- Soft filler that rounds out a toy's paw between its hard foot and its plush sleeve.
- Needed: 400,000 a year, four in each toy.
- Datum: the paw's middle, on the floor; x across the toy, y along it.
- The foot is 15 mm wide in y. Its free end lies 7 mm beyond the middle in x; from there it runs back to the leg. On the front paws that end points inward, on the hind paws outward.
- The foot reaches from 4 to 14 mm above the floor. Above it only the leg goes on, 13 to 15 mm wide in y beside the pad.
- The sleeve is about 41 × 47 mm inside at a height of 10 mm, with well-rounded corners, and draws in below 8 mm.
- The sole's rim reaches up to 5.5 mm.
- The pad goes on from below, before the sole, and moves with the leg. Children squeeze it.

The paw needs a soft, constant section round a narrow foot, so a flat piece of foam sheet does it, cut on a steel-rule die.

The outline is 39 × 41 mm with 18 mm corners, which follows the rounded sleeve and leaves about 1 mm of room on each side across. The sheet is 10 mm thick and sits from 8 to 18 mm above the floor, over the sole's rim and where the sleeve is widest.

A slot makes it a C. It starts 7 mm from the middle, at the foot's free end, and runs out through the opposite edge to let the leg through. It is 14.6 mm wide for a 15 mm foot, so the foam grips by 0.2 mm on each side while the hot melt sets.

Front and hind feet point opposite ways, but the slot is symmetrical. Turned half round, the same pad fits all four paws, so one die cuts them all.

The model, in build123d:

```python
"""Paw pad. A C of foam round foot and shank, which gives the paw its shape.

Its underside is at z = 0, which lies 8 mm above the floor in the toy.
"""

import math
from build123d import *

FILL = 0.2  # the foam grips the foot by so much on each side
FOOT_HALF = 7.5
FOOT_REACH = 7
PAW_PAD = (39, 41, 10)


def band(wheels, grow=0):
    """The face inside a band laid round circles (x, y, radius)."""
    wheels = [(Vector(x, y), r + grow) for x, y, r in wheels]
    pairs = list(zip(wheels, wheels[1:] + wheels[:1]))
    turns = [math.atan2((q - p).Y, (q - p).X) - math.acos((r - s) / (q - p).length) for (p, r), (q, s) in pairs]
    edges = []
    for k, ((p, r), (q, s)) in enumerate(pairs):
        wrap = (turns[k] - turns[k - 1]) % math.tau
        ways = [Vector(math.cos(a), math.sin(a)) for a in (turns[k] - wrap, turns[k] - wrap / 2, turns[k])]
        edges += [Edge.make_three_point_arc(*(p + way * r for way in ways)), Edge.make_line(p + ways[2] * r, q + ways[2] * s)]
    return Face(Wire(edges))


def oblong(x0, x1, y0, y1, r=0.4):
    """The four corner circles of a rounded rectangle."""
    return (x0 + r, y0 + r, r), (x1 - r, y0 + r, r), (x1 - r, y1 - r, r), (x0 + r, y1 - r, r)


with BuildPart() as pad:
    with BuildSketch():
        RectangleRounded(*PAW_PAD[:2], 18)
        add(band(oblong(-FOOT_REACH, 40, FILL - FOOT_HALF, FOOT_HALF - FILL, 1)), mode=Mode.SUBTRACT)
    extrude(amount=PAW_PAD[2])

result = pad.part
```
